Design the bulkhead ahead of the cargo bay; it carries power units in front and the lid's lock at the top. 60 a year. Points are height/y, from the ground and centre line.

Side frames stand at y = ±135, with 4.1 mm holes 15 mm behind the wall's front face at heights 315, 415 and 575. Keep below height 606.

On the front: two motor drivers, M3 at 317/±66 and 383/±66; a brake resistor unit, M3 at 475/49 and 475/115; a contactor, M4 at 430/-62 and 480/-62. They weigh 0.53 kg together.

The lock's servo passes through from the front: its case spans heights 562 to 582 and y = -30.3 to 10.1, with M3 screws at heights 567 and 577, y = -34.85 and 14.65. The lock's bearing block sits behind, on M4 screws at 549/±5.5. A 100 N tug on the lid pulls it upward, 15 mm behind the wall's mid-thickness.

One sheet can hold all of this if the holes are accurate, so I laser-cut 2 mm 5052-H32 and bend a 24 mm flange backward along each side for the rivets. The front face stays flat and free for the electrical units, which also shed heat into the aluminium.

The tug is the load to check. At 15 mm it gives 1.5 N m. The servo's window cuts the sheet just above the bearing block, so I let the block's 22 mm width of sheet below take it all: 1,500 N mm on a modulus of 14.7 mm³ is about 102 MPa, and H32 sheet yields at about 190. So 2 mm will do without a doubler.

The servo gets a close rectangular window, 20.6 x 41 mm, and plain 3.4 mm screw holes. The block's two holes are plain as well, because its screws come from the front.

Drivers, resistor unit and contactor use clinched nuts, so they can be changed from the front with the cargo bay in place. The wall runs from height 296 to 604.

The model, in CadQuery:

```python
"""Front wall, lying on its front face: x is the height above the ground, y runs from the centre line to the left as seen from behind, z backward from the front face."""

import cadquery as cq

CLEAR = {3: 3.4, 4: 4.5, 5: 5.5, 6: 6.6}
CLINCH = {3: (4.2, 6.3, 1.5), 4: (5.4, 7.9, 2), 5: (6.4, 8.7, 2), 6: (8.75, 11.05, 4)}  # hole, body, height
RIVET_HOLE = 4.1
DRIVER_SCREW = 33
FRONT_DRIVER_AT = (66, 350)
SHEET, BEND_R, FRAME_Y = 2, 2, 135
WEB_Y = FRAME_Y - SHEET - BEND_R  # where the cross members begin to bend
FRONT_WALL_Z = (296, 604)
FRONT_RIVET_Z = (315, 415, 575)
WALL_FLANGE, WALL_RIVET = 24, 15
CLAW_Z = 572
LOCK_SCREWS = [(-23, -5.5), (-23, 5.5)]
CONTACTOR_AT = (455, -62)
CONTACTOR_SCREW = 25
CHOPPER_AT = (475, 82)
SERVO_SCREWS = [(x, y) for x in (-34.85, 14.65) for y in (-5, 5)]


def about(x, y, places):
    return [(x + u, y + v) for u, v in places]


def pins(d, places):
    return cq.Workplane("XY").pushPoints(places).circle(d / 2).extrude(SHEET)


FRONT_DRIVER_NUTS = [(FRONT_DRIVER_AT[1] + k * DRIVER_SCREW, s * FRONT_DRIVER_AT[0]) for s in (-1, 1) for k in (-1, 1)]
SERVO_NUTS = [(CLAW_Z + z, y) for y, z in SERVO_SCREWS]
CONTACTOR_NUTS = about(*CONTACTOR_AT, [(CONTACTOR_SCREW, 0), (-CONTACTOR_SCREW, 0)])
CHOPPER_NUTS = about(*CHOPPER_AT, [(0, DRIVER_SCREW), (0, -DRIVER_SCREW)])


def front_wall():
    inner_y = FRAME_Y - SHEET
    bend_z = SHEET + BEND_R
    wall = (
        cq.Workplane("YZ", origin=(FRONT_WALL_Z[0], 0, 0))
        .moveTo(-FRAME_Y, WALL_FLANGE)
        .lineTo(-FRAME_Y, bend_z)
        .tangentArcPoint((-WEB_Y, 0), relative=False)
        .lineTo(WEB_Y, 0)
        .tangentArcPoint((FRAME_Y, bend_z), relative=False)
        .lineTo(FRAME_Y, WALL_FLANGE)
        .lineTo(inner_y, WALL_FLANGE)
        .lineTo(inner_y, bend_z)
        .tangentArcPoint((WEB_Y, SHEET), relative=False)
        .lineTo(-WEB_Y, SHEET)
        .tangentArcPoint((-inner_y, bend_z), relative=False)
        .lineTo(-inner_y, WALL_FLANGE)
        .close()
        .extrude(FRONT_WALL_Z[1] - FRONT_WALL_Z[0])
    )
    servo = cq.Workplane("XY").center(CLAW_Z, (-30.6 + 10.4) / 2).rect(2 * 10.3, 30.6 + 10.4).extrude(SHEET)  # standard servo case
    rivets = (
        cq.Workplane("XZ")
        .pushPoints([(z, WALL_RIVET) for z in FRONT_RIVET_Z])
        .circle(RIVET_HOLE / 2)
        .extrude(FRAME_Y + 1, both=True)
    )
    return (
        wall.cut(servo)
        .cut(pins(CLINCH[3][0], FRONT_DRIVER_NUTS + CHOPPER_NUTS))
        .cut(pins(CLEAR[3], SERVO_NUTS))
        .cut(pins(CLEAR[4], about(CLAW_Z, 0, LOCK_SCREWS)))
        .cut(pins(CLINCH[4][0], CONTACTOR_NUTS))
        .cut(rivets)
    )


result = front_wall()
```
